This part joins a glass burette to its supply bottle and keeps pumped air apart from rising liquid. Heights are from the socket's mouth; 2,000 a year.

- Bottle: ground socket 29/32 (29.2 to 26.0 mm over 32 mm), floor at −254, full level at −100. Its two spring hooks, at −35° and 145°, need partners.
- Dip tube: 7 mm outside, on the axis from −248 to +67, opening into the liquid space. It must survive lowering through the neck.
- Measuring tube: fused on at +82, 20 mm outside, 16 mm bore, closed by its own floor.
- Riser: 7 mm outside, 4.5 mm bore, from the liquid space; axis from +72, rising 15° at 50°, seam 14 mm along.
- Air branch: 9 mm outside, 5 mm bore, from the air space; axis from +56, falling 6° at 0°, seam 18 mm along.
- Air at 15 kPa, vented at each refill. Silver nitrate and iodine, kept from light.

Two spaces have to share one round body, so a ring seal at +67 divides it: a 30 mm air chamber below and a 20 mm transfer chamber above. Amber glass suits the solutions, and the body is tooled on the glass lathe with walls of 1.5 to 2 mm. The cone is ground after annealing, and carried 3 mm past the socket's mouth so that a small cone can sink and still seat.

Below the cone, a 22 mm guard tube protects the dip tube. It passes the socket's narrow end with 2 mm a side and stops at −237, so the last 11 mm of the dip tube stands free in the liquid.

A 6 mm hole at −46, well above the full level, joins guard and bottle. Without it, venting would leave pressure trapped over the liquid and drive it up the guard into the air branch.

Two hooks at +27 line up with those on the neck.

CAD program (build123d, mm):

```python
"""Adapter."""

from build123d import *

def toward(start, angle):
    """A place at (x, z) whose z axis points at an angle above +x."""
    return Pos(start[0], 0, start[1]) * Rot(0, 90 - angle, 0)


def plain(d, end, start=0):
    """The outline of a cylinder. Outlines are rows of (r, z), or (r, z, corner radius)."""
    return [(d / 2, start), (d / 2, end)]


def stub(place, d, wall, start, end):
    """A short side tube, to which another piece is fused: its place, outline and room."""
    return place, plain(d, end, start), plain(d - 2 * wall, end + 1, start - 1)


THIN_D = 7
THIN_WALL = 1.25
TAPER = 1 / 20  # 1:10 on the diameter
CONE_R, CONE_L = 14.6, 32
CONE_END_R = CONE_R - CONE_L * TAPER
CONE_SPARE = 3  # the cone is ground on past the socket's mouth, so that a small one can sink and still seat
HOOK = [(0, 0), (2.4, 0, 1.5), (1.4, 13, 1.2), (0, 13)]
HOOK_RISE, HOOK_TURNS = 63, (-35, 145)
BRANCH_D = 9
BRANCH_WALL = 2
ADAPTER_R, ADAPTER_H, TRANSFER_R, RING_SEAL_Z, GUARD_R, GUARD_L = 15, 82, 10, 67, 11, 237
ADAPTER_WALL, GUARD_WALL, AIR_HOLE_D, AIR_HOLE_Z = 2, 1.5, 6, -46
CONE = [(CONE_R + z * TAPER, z) for z in (-CONE_L, CONE_SPARE)]
ADAPTER = [(GUARD_R, -GUARD_L), (GUARD_R, -CONE_L - 5), *CONE, (ADAPTER_R, CONE_SPARE + 2), (ADAPTER_R, RING_SEAL_Z - 6, 9),
           (TRANSFER_R, RING_SEAL_Z, 3), (TRANSFER_R, ADAPTER_H)]
ADAPTER_ROOM = [(GUARD_R - GUARD_WALL, -GUARD_L - 1), (GUARD_R - GUARD_WALL, -CONE_L - 4.5), (CONE_END_R - ADAPTER_WALL, -CONE_L),
                (ADAPTER_R - ADAPTER_WALL, CONE_SPARE + 2), (ADAPTER_R - ADAPTER_WALL, RING_SEAL_Z - 6.5, 7), (9.5, RING_SEAL_Z - ADAPTER_WALL, 2),
                *plain(THIN_D, RING_SEAL_Z, RING_SEAL_Z - ADAPTER_WALL),
                (TRANSFER_R - ADAPTER_WALL, RING_SEAL_Z, 2), (TRANSFER_R - ADAPTER_WALL, ADAPTER_H + 1)]
RISER_TURN, RISER_ROOT_Z, RISER_RISE, RISER_STUB, BRANCH_STUB = 50, 72, 15, 14, 18
RISER_PLACE, BRANCH_PLACE = Rot(0, 0, RISER_TURN) * toward((0, RISER_ROOT_Z), RISER_RISE), toward((0, 56), -6)
ADAPTER_ARMS = [stub(RISER_PLACE, THIN_D, THIN_WALL, 6, RISER_STUB), stub(BRANCH_PLACE, BRANCH_D, BRANCH_WALL, 8, BRANCH_STUB),
                *((Rot(0, 0, turn) * toward((ADAPTER_R - 1, 27), HOOK_RISE), HOOK, None) for turn in HOOK_TURNS)]


def turned(rows):
    """An outline, closed to the axis and revolved about z."""
    rows = [(0, rows[0][1])] * (rows[0][0] > 0) + rows + [(0, rows[-1][1])] * (rows[-1][0] > 0)
    with BuildPart(mode=Mode.PRIVATE) as body:
        with BuildSketch(Plane.XZ) as half:
            Polygon(*(row[:2] for row in rows), align=None)
            for r, z, radius in (row for row in rows if len(row) == 3):
                fillet(half.vertices().sort_by_distance((r, z))[0], radius)
        revolve(axis=Axis.Z)
    return body.part


def hollow(outer, room, arms=()):
    """A hollow round body with its side tubes and hooks."""
    with BuildPart(mode=Mode.PRIVATE) as body:
        add([turned(outer), *(place * turned(outline) for place, outline, _ in arms)])
        add([turned(room), *(place * turned(bore) for place, _, bore in arms if bore)], mode=Mode.SUBTRACT)
    return body.part


with BuildPart() as adapter:
    add(hollow(ADAPTER, ADAPTER_ROOM, ADAPTER_ARMS))
    with BuildSketch(Plane.XZ), Locations((0, AIR_HOLE_Z)):  # lets the air out of the guard into the bottle
        Circle(AIR_HOLE_D / 2)
    extrude(amount=-CONE_R, mode=Mode.SUBTRACT)

result = adapter.part
```
